A ball bearing holds the fast shaft of a robot joint in an aluminium flange. Something must keep its outer ring against the shoulder at the bottom of its seat.

- Bearing: 52 mm outside. Its outer ring is solid down to 48.2 mm; the inner ring, up to 43.8 mm, spins at up to 3200 rpm.
- The bearing stands 0.1 mm out of the flange. Behind it, the flange's face reaches out to 71 mm and has four M3 threads on a 61 mm circle.
- Thrust: up to 510 N, either way.
- Room, measured from the bearing's face: in some joints a motor winding of 72 mm bore starts after 1 mm, in others one of 63 mm bore after 4 mm. Screw heads count.
- Grease mist, up to about 80 °C.
- 300 a year, one part for all joints.

A flat ring does this, so I cut it by laser from 1.52 mm S235 and zinc it. The bearing's projection does the clamping: as the screws draw the ring down, it bears on the bearing first and bends slightly, so the outer ring has no play in either direction. Flush, it might only touch the flange. A nominal 0.1 mm is too little for this: a bearing of this size may be up to 0.12 mm narrower than its nominal width, and would then lie 0.02 mm below the flange's face, unclamped. So I have asked the flange's designer to set its face back another 0.1 mm, with the seat's shoulder left where it is, and to keep the seat 6.75 to 6.8 mm deep. The bearing, 6.88 to 7 mm wide, then stands 0.08 to 0.25 mm out. The ring stays flat and takes this up by bending.

The bore is 48.6 mm. It overlaps the outer ring by 1.7 mm a side and stays 2.4 mm away from the spinning inner ring. Outside it measures 69 mm, which leaves 4 mm beyond the screws' circle and 1.5 mm a side inside the larger winding.

Four 3.4 mm holes take M3 button heads. Each screw holds 510 / 4 = 128 N of thrust, which is little for an M3. Ring and head together are 3.2 mm high, within the 4 mm before the smaller winding.

CAD program (CadQuery, mm):

```python
"""Large retainer."""

import cadquery as cq

CLEARANCE = {2.5: 2.9, 3: 3.4, 4: 4.5, 5: 5.5, 6: 6.6, 8: 9.0, 10: 11.0, 12: 13.5, 16: 17.5}

RETAINER = 1.52

front_bearing = (40, 43.8, 52, 7)  # bore, outer diameter of the inner ring, outside, width
retainer = 61  # circle of the screws that clamp the front bearing


def make_retainer(front_bearing, retainer):
    """Clamps the front bearing's outer ring to its shoulder, against the gear's thrust of up to 510 N either way."""
    return (
        cq.Workplane("XY")
        .circle(retainer / 2 + 4)
        .circle(front_bearing[2] / 2 - 1.7)
        .polarArray(retainer / 2, 45, 360, 4)
        .circle(CLEARANCE[3] / 2)
        .extrude(RETAINER)
    )


result = make_retainer(front_bearing, retainer)
```
